On a motor shaft 17 mm in diameter, the rotor hub and a snap ring must be held 11.8 mm apart. The hub's face is the datum; its 25 mm bore surrounds the first 8.8 mm of the gap. The snap ring at the far end is 19.7 mm across. A wave spring pushes the hub toward the snap ring with 57 N, and everything here turns together at up to 2,975 rpm, dry and warm. The piece is slid along the shaft by hand during assembly. Build rate is 2,000 joints a year, with one in each.

Only a small axial force passes through, so a plain turned tube does the job. It is 19.6 mm outside, just inside the snap ring's edge, and 17.1 mm in the bore, which slides freely on the shaft. With its edges broken, the end face is 55 mm², so 57 N gives 1 MPa.

Aluminium 6061 is therefore strong enough and adds little to the rotor's inertia. 

The length decides where the rotor sits, so both ends are faced to 11.8 mm. Edges are broken by 0.15 mm to keep burrs off the seating faces. The hub's bore clears the sleeve by 2.7 mm all round.

The model, in CadQuery:

```python
"""Rotor sleeve."""

import cadquery as cq

BREAK = 0.15
COVER_H = 10.5
HOUSING_H = 37.5
Z_ADAPTER = COVER_H + HOUSING_H
MOTOR_BEARING = (17, 26, 5)
SHAFT_D, _, BEARING_W = MOTOR_BEARING
ABUT_D = 19.6
SNAP_T = 1.2
ROTOR_BOSS_H = 9
Z_REAR_BEARING = 21
Z_ROTOR = Z_REAR_BEARING + BEARING_W

sleeve = (
    cq.Workplane("XY")
    .circle(ABUT_D / 2)
    .circle((SHAFT_D + 0.1) / 2)
    .extrude(Z_ADAPTER - SNAP_T - Z_ROTOR - ROTOR_BOSS_H)
    .edges("%CIRCLE")
    .chamfer(BREAK)
)

result = sleeve
```
